- Closes each end of a sliding boom, carries the gripper and anchors the drive belt; 800 a year.
- Datum: tool face, centre line, lower edge; depths from the tool face.
- Gripper: four M5 at ±29.5, heights 7.5 and 66.5, with 7 mm sleeves in H7 seats; 5 kg, centred 50 ahead, and 300 N push.
- Boom: end face at depth 24, 53 wide, heights 17 to 60.2; M5 threads at ±22.5, heights 22.5 and 47.5.
- Belt slide: lies at height 70.5. Its tongue, 8.6 wide and 16 long, hangs to 62.2; its set screw pushes at depth 19, height 66.2, with up to 600 N.
- Clamp cap: 55 wide, 24 long; four M4 at ±23.2, depths 4.3 and 19.7.
- Buffers strike the back, 28 deep, at ±26.5, height 67. A screw head faces it at height 7.5.
- Must pass an 80 x 95 opening.

Every neighbour meets this plate on a machined face, so it is milled from 6061-T6 and hard anodised. At 70 x 75 mm it holds the gripper's pattern with 2 mm of metal between the sleeves and its sides, and passes the opening.

- A 4 mm deep socket, 0.2 mm larger than the boom all round, locates its end. Four M5 screws hold it, their heads sunk 0.3 mm below the tool face.
- A notch 55.6 mm wide, with its floor at 70.5, seats slide and cap.
- A groove 10 mm wide and 9 mm deep takes the tongue. It ends at depth 19, where the set screw finds solid metal to push on.
- Behind the boom's end a 33 x 36 mm pocket saves about 53 g of moving mass and leaves 7 mm behind the tool face.
- A 10 mm relief, 3 mm deep, clears the screw head when the buffers are pressed flat.

CAD program (build123d, mm):

```python
"""End plate. The tool face is y = 0."""

from math import radians, tan
from build123d import *

PITCH = {3: 0.5, 4: 0.7, 5: 0.8, 6: 1.0}
CLEAR = {3: 3.4, 4: 4.5, 5: 5.5, 6: 6.6}
DRILL_ANGLE = 140
SEAT_DEPTH = 2
BOOM_W, BOOM_BOTTOM, BOOM_R = 53, 17, 3
BOOM_Z, BOOM_SCREWS = 35, (45, 25)
ROD_Z = 56
LIP_R = 4.2
PLATE_W, PLATE_H, PLATE_T, PLATE_CORNER, PLATE_EDGE = 70, 75, 28, 0.8, 0.5
TOOL_HOLES, TOOL_Z, TOOL_SEAT_D, TOOL_TAP = 59, 37, 7, 12  # 4 x M5 with H7 seats for 7 mm centring sleeves
PLATE_CBORE_D, PLATE_CBORE = 9.5, 5.3
SOCKET_DEPTH, SOCKET_PLAY = 4, 0.2  # takes the boom's end
PLATE_POCKET, PLATE_POCKET_DEPTH = (33, 36, 6.5), 21  # lightens the plate behind the socket
SILL_RELIEF_D, SILL_RELIEF = 10, 3  # clears the cover's lowest screw when the buffers are pressed flat
NOTCH_W, NOTCH_Z = 55.6, 70.5
GROOVE_W, GROOVE_Z, GROOVE_L, GROOVE_R = 10, 61.5, 19, 2.7
CAP_SCREW_X, CAP_SCREW_Y, CAP_TAP = 23.2, (4.3, 19.7), 11
BASE_H = 15
DOWN = (Align.CENTER, Align.CENTER, Align.MAX)
SIDES = (-1, 1)


def top(z):
    return Plane.XY.offset(z)


def front(y):
    return Plane((0, y, 0), (1, 0, 0), (0, -1, 0))


def rear(y):
    return Plane((0, y, 0), (-1, 0, 0), (0, 1, 0))


def pair(u, *heights):
    return [(side * u, v) for v in heights for side in SIDES]


def core(d):
    return d - PITCH[d]


def core_depth(d, depth):
    return depth + 2 * PITCH[d]


def drill_point(d):
    return d / 2 / tan(radians(DRILL_ANGLE / 2))


def holes(face, spots, d, depth):
    with Locations(face), Locations(*spots):
        Cylinder(d / 2, depth, align=DOWN, mode=Mode.SUBTRACT)


def drilled(face, spots, d, depth):
    holes(face, spots, d, depth)
    with Locations(face.offset(-depth)), Locations(*spots):
        Cone(0, d / 2, drill_point(d), align=DOWN, mode=Mode.SUBTRACT)


def tapped(face, spots, d, depth):
    drilled(face, spots, core(d), core_depth(d, depth))
    holes(face, spots, d, depth)


BOOM_PORTS = pair(BOOM_SCREWS[0] / 2, BOOM_Z - BOOM_SCREWS[1] / 2, BOOM_Z + BOOM_SCREWS[1] / 2)
TOOL_SPOTS = pair(TOOL_HOLES / 2, TOOL_Z - TOOL_HOLES / 2, TOOL_Z + TOOL_HOLES / 2)
CAP_SPOTS = pair(CAP_SCREW_X, *CAP_SCREW_Y)
SILL_SPOT = [(0, BASE_H / 2)]
SOCKET = (BOOM_W + 2 * SOCKET_PLAY, ROD_Z + LIP_R - BOOM_BOTTOM + 2 * SOCKET_PLAY, BOOM_R + SOCKET_PLAY)
SOCKET_Z = (ROD_Z + LIP_R + BOOM_BOTTOM) / 2

with BuildPart() as plate:
    Box(PLATE_W, PLATE_T, PLATE_H, align=(Align.CENTER, Align.MIN, Align.MIN))
    chamfer(plate.edges().filter_by(Axis.Y), PLATE_CORNER)
    chamfer(plate.edges().group_by(Axis.Y)[0], PLATE_EDGE)
    with BuildSketch(top(PLATE_H)):
        Rectangle(NOTCH_W, 2 * PLATE_T)
    extrude(amount=NOTCH_Z - PLATE_H, mode=Mode.SUBTRACT)
    with BuildSketch(top(NOTCH_Z)):
        RectangleRounded(GROOVE_W, 2 * GROOVE_L, GROOVE_R)
    extrude(amount=GROOVE_Z - NOTCH_Z, mode=Mode.SUBTRACT)
    with BuildSketch(rear(PLATE_T)):
        with Locations((0, SOCKET_Z)):
            RectangleRounded(*SOCKET)
    extrude(amount=-SOCKET_DEPTH, mode=Mode.SUBTRACT)
    with BuildSketch(rear(PLATE_T)):
        with Locations((0, SOCKET_Z)):
            RectangleRounded(*PLATE_POCKET)
    extrude(amount=-PLATE_POCKET_DEPTH, mode=Mode.SUBTRACT)
    holes(rear(PLATE_T), SILL_SPOT, SILL_RELIEF_D, SILL_RELIEF)
    holes(front(0), BOOM_PORTS, CLEAR[5], PLATE_T)
    holes(front(0), BOOM_PORTS, PLATE_CBORE_D, PLATE_CBORE)
    tapped(front(0), TOOL_SPOTS, 5, TOOL_TAP)
    holes(front(0), TOOL_SPOTS, TOOL_SEAT_D, SEAT_DEPTH)
    tapped(top(NOTCH_Z), CAP_SPOTS, 4, CAP_TAP)

result = plate.part
```
